Above a drone's electronics lies a plate that holds the arms' clamps apart. At full thrust the arms squeeze it along both diagonals with 800 N. From its centre, eight clamp bosses, 12 mm square and tapped M4, lie on the diagonals at radii of 110 and 164 mm. An antenna mast with a 36 mm foot stands in the middle on two M3 screws 26 mm apart, and its lead comes up between them through a grommet for a 10 mm hole. Technicians must reach the plugs below, and the canopy around it leaves 170 mm from the centre to each side. 300 a year.

Buckling decides the thickness. I cut four large windows for access, which leaves diagonal struts 25 mm wide inside a 24 mm border. Each strut spans 220 mm between the inner screws, and the pairs of screws 54 mm apart hold its ends straight. At 2.5 mm it buckles at about 4π² x 69,000 x 33 / 220² = 1,860 N. At 2 mm that falls to 950 N, too close to 800 N.

The plate is flat 6061-T6, laser cut in one pass with its screw holes and the lead hole. Window corners have 12 mm radii, so the struts widen where they meet the border. The octagon reaches 142 mm to each side, clear of the canopy.

The model, in CadQuery:

```python
"""Top plate."""

import math
import cadquery as cq

ARM_ANGLES = (225, 315, 45, 135)  # front left, front right, rear right, rear left
CLAMP_RADII = (110, 164)
TOP_HALF, TOP_CORNER, TOP_T = 142, 98, 2.5   # thick enough not to buckle at full thrust
MAST_SCREW = 13
MAST_LEAD_D = 10
CLEAR = {3: 3.4, 4: 4.5}


def octagon(half, corner):
    return [(a * p, b * q) for a, b, p, q in [(1, 1, half, corner), (1, 1, corner, half), (-1, 1, corner, half), (-1, 1, half, corner),
                                              (-1, -1, half, corner), (-1, -1, corner, half), (1, -1, corner, half), (1, -1, half, corner)]]


CAP_HOLES = [(r * math.cos(math.radians(a)), r * math.sin(math.radians(a))) for a in ARM_ANGLES for r in CLAMP_RADII]


def make_top_plate():
    plate = (
        cq.Workplane("XY")
        .polyline(octagon(TOP_HALF, TOP_CORNER)).close()
        .extrude(TOP_T)
        .edges("|Z").fillet(8)
    )
    window = (
        cq.Workplane("XY")
        .polyline([(TOP_HALF - 24, -46), (TOP_HALF - 24, 46), (64, 46), (32, 14), (32, -14), (64, -46)]).close()
        .extrude(TOP_T)
        .edges("|Z").fillet(12)
    )
    for i in range(4):
        plate = plate.cut(window.rotate((0, 0, 0), (0, 0, 1), 90 * i))
    return (
        plate.faces(">Z").workplane(origin=(0, 0, 0))
        .pushPoints(CAP_HOLES).hole(CLEAR[4])
        .pushPoints([(MAST_SCREW, 0), (-MAST_SCREW, 0)]).hole(CLEAR[3])
        .pushPoints([(0, 0)]).hole(MAST_LEAD_D)
    )


result = make_top_plate()
```
